An 800 W heating element boils the oil in a diffusion pump from outside the vacuum. This plate holds the element and passes its heat to the boiler floor. Depths are from the floor's underside.
- Floor: mild steel, with a flat pad 104 mm across. It bows slightly when heated, and contact must last.
- One M8 stud at the centre, with a nut below, clamps the plate up.
- Element: round sheath, 6.5 mm. Its two legs leave side by side, 12 mm either side of the centre line, 7 mm deep.
- Thermal cut-out: a round nose, 15 mm across and 1.5 mm long, bears on the plate from below, 31.5 mm from the axis on the centre line between the legs. Its bracket lies flat and takes an M3 screw 17 mm further out.
- Room: inside a 119 mm bore.
- The plate may reach 350 °C, in air.
- 200 a year.

Contact with the floor matters most, since 800 W has to cross 85 cm², or 9.4 W/cm². The plate is therefore mild steel like the floor, and heated from below like it, so the two bow the same way. Aluminium would conduct better but is soft at 350 °C.

It is a turned disc, 104 mm across to cover the whole pad, and 10 mm thick. The element lies in a track in the underside, which leaves the upper face flat for grinding, with 4 mm of steel over the track to spread the heat. The track makes an outer loop at 43 mm radius and an inner one at 19 mm, so both rim and middle are heated.

The track is 6 mm wide and 6 mm deep with a round bottom. The 6.5 mm sheath is swaged in flush and compacted by about 3 %, so no air gap insulates it.

A seat 15.4 mm across and 1.5 mm deep takes the cut-out's nose, and its bracket lies flat. Nickel plate keeps off rust.

CAD program (CadQuery, mm):

```python
"""Platen. Heated from below, it bows with the floor and bears on it with its whole ground face.

Here z = 0 is the plate's underside and z points up; the floor's underside is at z = 10.
"""

import math

import cadquery as cq

EDGE = 0.4
PLATEN_D = 104
PLATEN_T = 10
STUD_HOLE = 9
TRACK_W = 6
TRACK_H = 6
ELEMENT_OUT = 43
ELEMENT_IN = 19
ELEMENT_BEND = 11
LEG_Y = 12
LEG_END = 57
CUTOUT_X = 31.5
CUTOUT_SEAT = (15.4, 1.5)
BRACKET_L = 17


def bend(loop_r, centre_r, line_y):
    """Where a bend leaves its straight (x) and where it touches its loop (x, y)."""
    y = line_y + ELEMENT_BEND
    x = math.sqrt(centre_r**2 - y**2)
    return x, (x * loop_r / centre_r, y * loop_r / centre_r)


def element_path():
    """In along one leg, round an outer and an inner loop, and out along the other leg."""
    leg_x, (ax, ay) = bend(ELEMENT_OUT, ELEMENT_OUT + ELEMENT_BEND, LEG_Y)
    out_x, (bx, by) = bend(ELEMENT_OUT, ELEMENT_OUT - ELEMENT_BEND, LEG_Y / 2)
    in_x, (cx, cy) = bend(ELEMENT_IN, ELEMENT_IN + ELEMENT_BEND, LEG_Y / 2)
    return (
        cq.Workplane("XY")
        .moveTo(LEG_END, LEG_Y)
        .lineTo(leg_x, LEG_Y)
        .tangentArcPoint((ax, ay), relative=False)
        .tangentArcPoint((-bx, by), relative=False)
        .tangentArcPoint((-out_x, LEG_Y / 2), relative=False)
        .lineTo(-in_x, LEG_Y / 2)
        .tangentArcPoint((-cx, cy), relative=False)
        .tangentArcPoint((-cx, -cy), relative=False)
        .tangentArcPoint((-in_x, -LEG_Y / 2), relative=False)
        .lineTo(-out_x, -LEG_Y / 2)
        .tangentArcPoint((-bx, -by), relative=False)
        .tangentArcPoint((ax, -ay), relative=False)
        .tangentArcPoint((leg_x, -LEG_Y), relative=False)
        .lineTo(LEG_END, -LEG_Y)
        .wire()
    )


def element_track():
    r = TRACK_W / 2
    return (
        cq.Workplane("YZ", origin=(LEG_END, LEG_Y, 0))
        .moveTo(-r, 0)
        .lineTo(-r, TRACK_H - r)
        .threePointArc((0, TRACK_H), (r, TRACK_H - r))
        .lineTo(r, 0)
        .close()
        .sweep(element_path())
    )


cutout_seat = (
    cq.Workplane("XY")
    .moveTo(CUTOUT_X, 0)
    .circle(CUTOUT_SEAT[0] / 2)
    .extrude(CUTOUT_SEAT[1])
)

result = (
    cq.Workplane("XY")
    .circle(PLATEN_D / 2)
    .extrude(PLATEN_T)
    .faces("|Z")
    .edges()
    .chamfer(EDGE)
    .faces(">Z")
    .workplane(origin=(0, 0, 0))
    .hole(STUD_HOLE)
    .faces(">Z")
    .workplane(origin=(0, 0, 0))
    .moveTo(CUTOUT_X + BRACKET_L, 0)
    .hole(3)
    .cut(element_track())
    .cut(cutout_seat)
)
```
